Power cables reach a 400 V motor in a box on its housing. Datum: middle of the box's underside, y toward the motor's rear, z up.

- Housing: M6 threads at (±46, ±52); leads rise through a 23 x 40 mm slot at y = 39. A rubber gasket round the slot, 39 x 56 mm, seals against the box's underside; bonded seals, 11 mm across, go under the heads of the box screws.
- Sheet covers, 3 mm high, lie beside the foot from x = ±61 outward. They must slide out sideways with the box in place. Another cover ends at y = -73 and the fan cowl begins at y = 73, both as high; they slide out forward and rearward.
- Two M50 x 1.5 entries face -y at x = ±35.5, z = 46; glands need a flat seat and no locknut.
- Lid: seals on a rim of 212 x 194 mm, radius 12, centred at x = 9, z = 84; M5 at (9 ±97.5, ±88.5).
- Inside, at z = 22: terminal board, M5 at (±59, -14); strip, M2.5 at (62, 38 and 54); earth, M6 at (-66, 40).
- The earth path to the housing must be bare metal.
- IP65; 2,000 a year.

Box, bosses and gland seat come in one die casting of A380, which also conducts the earth current; threads are cut afterwards.

The covers decide the underside. The box stands on a foot of 118 x 142 mm, and everything wider starts at z = 3.5, so a 3 mm cover slides out beneath with 0.5 mm to spare.

Drafted walls are no seat for a gland. A flat pad therefore stands upright at the front, formed by a slide in the die. Pad and wall together are about 6.8 mm thick at the entries' height, which gives four and a half turns of M50 x 1.5, enough to do without locknuts.

The lid screws go into 14 mm corner bosses. These are cored from below, so no thick lumps of metal shrink there.

The box is powder coated outside and in. Five spot faces, 13.5 mm across and 0.5 mm deep, are kept free of paint under the four box screws and the earth screw.

The model, in build123d:

```python
"""Terminal box."""

import math
from build123d import *

PITCH = {2.5: 0.45, 3: 0.5, 4: 0.7, 5: 0.8, 6: 1.0, 8: 1.25, 12: 1.75, 16: 2.0}
CLEARANCE = {3: 3.4, 4: 4.5, 5: 5.5, 6: 6.6, 8: 9.0, 12: 13.5}
CAST_FILLET = 3
RIB_X = 46
LEAD_SLOT_W, LEAD_SLOT_L, LEAD_SLOT_R, LEAD_SLOT_AT = 23, 40, 6, 606
BOX_AT, BOX_X = 567, 9
BOX_W, BOX_L, BOX_H, BOX_ROUND, BOX_DRAFT = 212, 194, 84, 12, 2.5
BOX_FLOOR, BOX_BEVEL, BOX_WALL, CORE_DRAFT = 12, 4, 4.5, 1.3
PLINTH, PLINTH_ROUND, PLINTH_Z = 168, 10, 3.5
FOOT_W, FOOT_L, FOOT_ROUND, BOX_SCREW_Y = 118, 142, 8, 52
ENTRY_D = 50
ENTRY_X = 35.5
ENTRY_Z = 46
PAD_X, PAD_Z, PAD_Y = (-79, 63), (18, 74), BOX_L / 2  # the glands' seat stands proud of the drafted wall
BARE_D, BARE_DEPTH = 13.5, 0.5  # spot faces, free of paint, that carry the earth from its screw to the housing
LID_SCREWS = (195, 177)
BOX_BOSS_D = 14
LID_THREAD = 13
CORNER_CORE_D, CORNER_SOLID = 6.8, 21
BOSS_TOP, BOSS_THREAD = 22, {2.5: 7, 5: 11, 6: 11}
TERMINALS_Y = -14
TERMINAL_FIX_X = 59
STRIP_XY = (62, 46)
STRIP_POLE = 8
EARTH_XY = (-66, 40)
UP = (Align.CENTER, Align.CENTER, Align.MIN)
DOWN = (Align.CENTER, Align.CENTER, Align.MAX)


def corners(width, length):
    return [(-width / 2, -length / 2), (width / 2, -length / 2), (width / 2, length / 2), (-width / 2, length / 2)]


def lean(height, angle):
    return height * math.tan(math.radians(angle))


def slab(width, length, radius, z, x=0):
    """A rounded rectangle at the height z."""
    with BuildSketch(Plane((x, 0, z))) as sketch:
        RectangleRounded(width, length, radius)
    return sketch.sketch


def tapped(d, depth):
    """The room of a blind tapped hole along -Z: the thread, and the drill three pitches deeper."""
    with BuildPart() as room:
        Cylinder(d / 2, depth, align=DOWN)
        Cylinder((d - PITCH[d]) / 2, depth + 3 * PITCH[d], align=DOWN)
    return room.part


BOX_NARROW = lean(BOX_H - BOX_FLOOR - BOX_BEVEL, BOX_DRAFT)  # each wall leans in by this, down to the bevel
RIM_W = BOX_NARROW + BOX_WALL - lean(BOX_H - BOX_FLOOR - BOX_WALL, CORE_DRAFT)


def box_slab(inset, z):
    return slab(BOX_W - 2 * inset, BOX_L - 2 * inset, max(BOX_ROUND - inset, 3), z, BOX_X)


def gland_seat():
    with BuildSketch(Plane.XZ.offset(PAD_Y)) as seat:
        with Locations((sum(PAD_X) / 2, sum(PAD_Z) / 2)):
            RectangleRounded(PAD_X[1] - PAD_X[0], PAD_Z[1] - PAD_Z[0], CAST_FILLET)
    return seat.sketch


def entries():
    return [Plane((x, -PAD_Y, ENTRY_Z), (1, 0, 0), (0, -1, 0)) for x in (-ENTRY_X, ENTRY_X)]


def box_body():
    with BuildPart() as body:
        loft([box_slab(BOX_NARROW + BOX_BEVEL, BOX_FLOOR), box_slab(BOX_NARROW, BOX_FLOOR + BOX_BEVEL), box_slab(0, BOX_H)], ruled=True)
        extrude(slab(PLINTH, PLINTH, PLINTH_ROUND, BOX_FLOOR), amount=PLINTH_Z - BOX_FLOOR, taper=3)
        extrude(slab(FOOT_W, FOOT_L, FOOT_ROUND, PLINTH_Z), amount=-PLINTH_Z, taper=3)
        extrude(gland_seat(), amount=-BOX_WALL, taper=-3)
    return body.part


def box_room():
    floor, step = BOX_FLOOR + BOX_WALL, PLINTH_Z + BOX_WALL
    with BuildPart() as room:
        loft([box_slab(BOX_NARROW + BOX_WALL, floor), box_slab(RIM_W, BOX_H)], ruled=True)
        extrude(slab(PLINTH - 2 * BOX_WALL, PLINTH - 2 * BOX_WALL, PLINTH_ROUND - BOX_WALL, floor), amount=step - floor, taper=4)
        extrude(slab(FOOT_W - 2 * BOX_WALL, FOOT_L - 2 * BOX_WALL, FOOT_ROUND - BOX_WALL, step), amount=-PLINTH_Z, taper=5)
        fillet(room.edges().group_by(Axis.Z)[0], 1)
    return room.part


def lid_screws():
    return [(BOX_X + x, y) for x, y in corners(*LID_SCREWS)]


def box_bosses():
    """(x, y, thread) of the bosses on the box's floor: terminal board, signal strip, earth screw."""
    return [*[(x, TERMINALS_Y, 5) for x in (-TERMINAL_FIX_X, TERMINAL_FIX_X)], *[(STRIP_XY[0], STRIP_XY[1] + way * STRIP_POLE, 2.5) for way in (-1, 1)], (*EARTH_XY, 6)]


def box_casting():
    body = box_body()
    with BuildPart() as box:
        add(body)
        add(box_room(), mode=Mode.SUBTRACT)
        with Locations(*[(x, y, BOX_H) for x, y in lid_screws()]):
            Cone(BOX_BOSS_D / 2 + 1.5, BOX_BOSS_D / 2, BOX_H - BOX_FLOOR - 1, align=DOWN)
        add(body, mode=Mode.INTERSECT)
        with Locations(*[(BOX_X + x, y, BOX_H - CORNER_SOLID) for x, y in corners(LID_SCREWS[0] - 3, LID_SCREWS[1] - 3)]):  # the corners are cored from below
            Cone(CORNER_CORE_D / 2 + 0.8, CORNER_CORE_D / 2, BOX_H - CORNER_SOLID - BOX_FLOOR, align=DOWN, mode=Mode.SUBTRACT)
        for x, y, d in box_bosses():
            with Locations((x, y, BOSS_TOP)):
                Cone(d + 1.5, d + 0.5, BOSS_TOP - PLINTH_Z - 1, align=DOWN)
        with BuildSketch():
            with Locations((0, LEAD_SLOT_AT - BOX_AT)):
                RectangleRounded(LEAD_SLOT_W + 1, LEAD_SLOT_L + 1, LEAD_SLOT_R)
        extrude(amount=BOX_WALL, taper=5, mode=Mode.SUBTRACT)
    return box.part


def bare_spots():
    """(x, y, height as cast) of the spot faces: four for the box screws, one for the earth screw."""
    return [*[(x, y, BOX_WALL) for x, y in corners(2 * RIB_X, 2 * BOX_SCREW_Y)], (*EARTH_XY, BOSS_TOP)]


with BuildPart() as box:
    add(box_casting())
    with Locations(*corners(2 * RIB_X, 2 * BOX_SCREW_Y)):
        Cylinder(CLEARANCE[6] / 2, BOX_WALL, align=UP, mode=Mode.SUBTRACT)
    with Locations(*[(x, y, BOX_H) for x, y in lid_screws()]):
        add(tapped(5, LID_THREAD), mode=Mode.SUBTRACT)
    for x, y, d in box_bosses():
        with Locations((x, y, BOSS_TOP)):
            add(tapped(d, BOSS_THREAD[d]), mode=Mode.SUBTRACT)
    with Locations(*entries()):
        Cylinder(ENTRY_D / 2, 2 * BOX_WALL, align=DOWN, mode=Mode.SUBTRACT)
    with Locations(*bare_spots()):
        Cylinder(BARE_D / 2, 2 * BARE_DEPTH, mode=Mode.SUBTRACT)

result = box.part
```
